The fingers squeeze this handle to close a locking clamp, with up to 300 N. It is also a strut in the clamp's toggle. From the front pivot as datum, where a 7.8 mm thick jaw turns on a 5.9 mm rivet, a 5 mm thick link turns on a 5.9 mm rivet 28.3 mm behind and 12.6 mm up. These two pivots carry 7.15 kN between them. A release lever, 10.6 mm wide outside, rocks through 11° on a 2.9 mm rivet 87.1 mm behind and 10.9 mm up. In the locked position its underside must land on the handle 69 mm behind and 5.7 mm up, with about 110 N. The jaw's heel and the link both swing between the handle's sides as the clamp opens. The lever's paddle reaches 149 mm behind the datum and must stay within a finger's reach. Damp, dusty workshops; 50,000 pieces yearly.

Three neighbours of different widths have to run between two walls, which suits a pressed channel, open above. It is blanked from 2 mm C45 while soft, pressed, pierced, then hardened and nickel plated.

Inside, it is 8.1 mm wide over the jaw, 5.3 mm over the link and 11 mm round the release lever. Each neighbour is thus guided with 0.15 to 0.2 mm a side, without washers. The 15 mm outside width at the rear, with 4.2 mm corner radii, also suits the fingers. The inside radius of 2.2 mm is just over one thickness, so the hardening steel bends without cracking.

The front pivot holes see 7,150 / (2 x 2 x 5.9) = 303 MPa of bearing pressure, which is why the sheet is hardened. The floor ends behind the front ears so that the jaw's heel can swing through. Further back it rises to a gentle crest, and the release lever lands just behind it to stop the toggle.

CAD program (FreeCAD, mm):

```python
"""Moving handle. x runs rearward, y up and z across; the front pivot, the brief's datum, is not the origin but lies at B, (-8.3, -39.7)."""

import math

import FreeCAD as App
import Part
from FreeCAD import Vector

B = (-8.3, -39.7)
C = (20, -27.1)
E = (78.8, -28.8)
FRAME_T = 3
SHEET = 2
LINK_T = 5
FIXED_T, MOVING_T = 8.2, 7.8  # the clamp's jaws: the fixed one is brazed into the other handle, the moving one turns in this handle
EAR_GAP = FIXED_T + 0.8
BRAZE = 0.05  # the brazing gap beside the fixed jaw, in the other handle
CHEEK_W = FIXED_T + 2 * (BRAZE + FRAME_T)
EARS_W, FORK_W, GRIP_W, GRIP_R = MOVING_T + 0.3 + 2 * SHEET, LINK_T + 0.3 + 2 * SHEET, 15, 4.2  # over the jaw, the link and the lever
GRIP_FLOOR = [(-25, -51.8, 0), (50, -32.3, 150), (108, -43.2, 200), (150, -44.9, 0)]
GRIP_PLAN = [(-25, EARS_W / 2, 0), (4, EARS_W / 2, 8), (10, FORK_W / 2, 8), (33, FORK_W / 2, 30), (47, GRIP_W / 2, 30), (150, GRIP_W / 2, 0)]
GRIP_SIDE = [(0.5, -50, 0), (0.3, -43.3, 1), (-12.5, -49.2, 7), (-17.5, -35, 7), (21, -19, 45), (48, -21.7, 200), (80, -24.8, 8),
             (101, -36.6, 60), (133, -39.8, 12), (142, -43, 0), (142, -50, 0)]
GRIP_TRIM = [(-20, 8, 0), (139.5, 8, 7)]
RIVETS = {"Main rivet": (7, 10.5, 2.8, CHEEK_W), "Jaw rivet": (6, 8, 2.2, EARS_W), "Toggle rivet": (6, 8, 2.2, FORK_W),
          "Pad rivet": (4.5, 7, 2, EAR_GAP + 2 * SHEET), "Lever rivet": (3, 5.2, 1.5, GRIP_W)}
BORE = {name: sizes[0] for name, sizes in RIVETS.items()}
GRIP_HOLES = [(B, BORE["Jaw rivet"]), (C, BORE["Toggle rivet"]), (E, BORE["Lever rivet"])]


def outline(corners, wall=0):
    """A closed wire from corners (x, y, radius), the first one sharp; a wall moves it inward.

    With a wall, the corners run counterclockwise.
    """
    points = [Vector(x, y, 0) for x, y, _ in corners]
    edges = []
    first = last = None
    for i, corner in enumerate(points):
        radius = corners[i][2]
        arriving = (corner - points[i - 1]).normalize()
        leaving = (points[(i + 1) % len(points)] - corner).normalize()
        half_turn = arriving.getAngle(leaving) / 2
        if wall:
            turn = arriving.cross(leaving).z  # positive where the corner points outward
            corner = corner + (leaving - arriving) * (wall / turn)
            if radius:
                radius -= math.copysign(wall, turn)
        setback = radius * math.tan(half_turn)
        start, end = corner - arriving * setback, corner + leaving * setback
        if last is None:
            first = start
        else:
            edges.append(Part.LineSegment(last, start).toShape())
        if radius:
            middle = corner + (leaving - arriving).normalize() * (radius / math.cos(half_turn) - radius)
            edges.append(Part.Arc(start, middle, end).toShape())
        last = end
    edges.append(Part.LineSegment(last, first).toShape())
    return Part.Wire(edges)


def both_sides(half):
    return [*[(x, -y, r) for x, y, r in half], *half[::-1]]


def slab(corners, wall=0):
    face = Part.Face(outline(corners, wall))
    return face.translated(Vector(0, 0, -20)).extrude(Vector(0, 0, 40))


def upright(plan, wall=0):
    """A plan, drawn out downward through the moving handle."""
    face = Part.Face(outline(both_sides(plan), wall))
    face = face.rotated(Vector(0, 0, 0), Vector(1, 0, 0), 90)
    return face.translated(Vector(0, 10, 0)).extrude(Vector(0, -80, 0))


def trough(floor, plan, radius, wall=0):
    """The outside of a pressed channel that is open upward or, with a wall, its inside."""
    side = [*floor, (floor[-1][0], 0, 0), (floor[0][0], 0, 0)]
    body = slab(side, wall).common(upright(plan, wall))
    edges = [e for e in body.Edges if e.BoundBox.YMax < -20 and abs(e.CenterOfMass.z) > 1]
    return body.makeFillet(radius - wall, edges)


handle = (
    trough(GRIP_FLOOR, GRIP_PLAN, GRIP_R)
    .cut(trough(GRIP_FLOOR, GRIP_PLAN, GRIP_R, SHEET))
    .common(slab(GRIP_SIDE))
    .common(upright(GRIP_TRIM))
)

# the floor ends behind the ears
ear_gap = EARS_W - 2 * SHEET
handle = handle.cut(
    Part.makeBox(40, 40, ear_gap, Vector(GRIP_SIDE[0][0] - 40, B[1] - 20, -ear_gap / 2))
)

for centre, d in GRIP_HOLES:
    handle = handle.cut(Part.makeCylinder(d / 2, 40, Vector(*centre, -20)))

result = handle.removeSplitter()
Part.show(result)
```
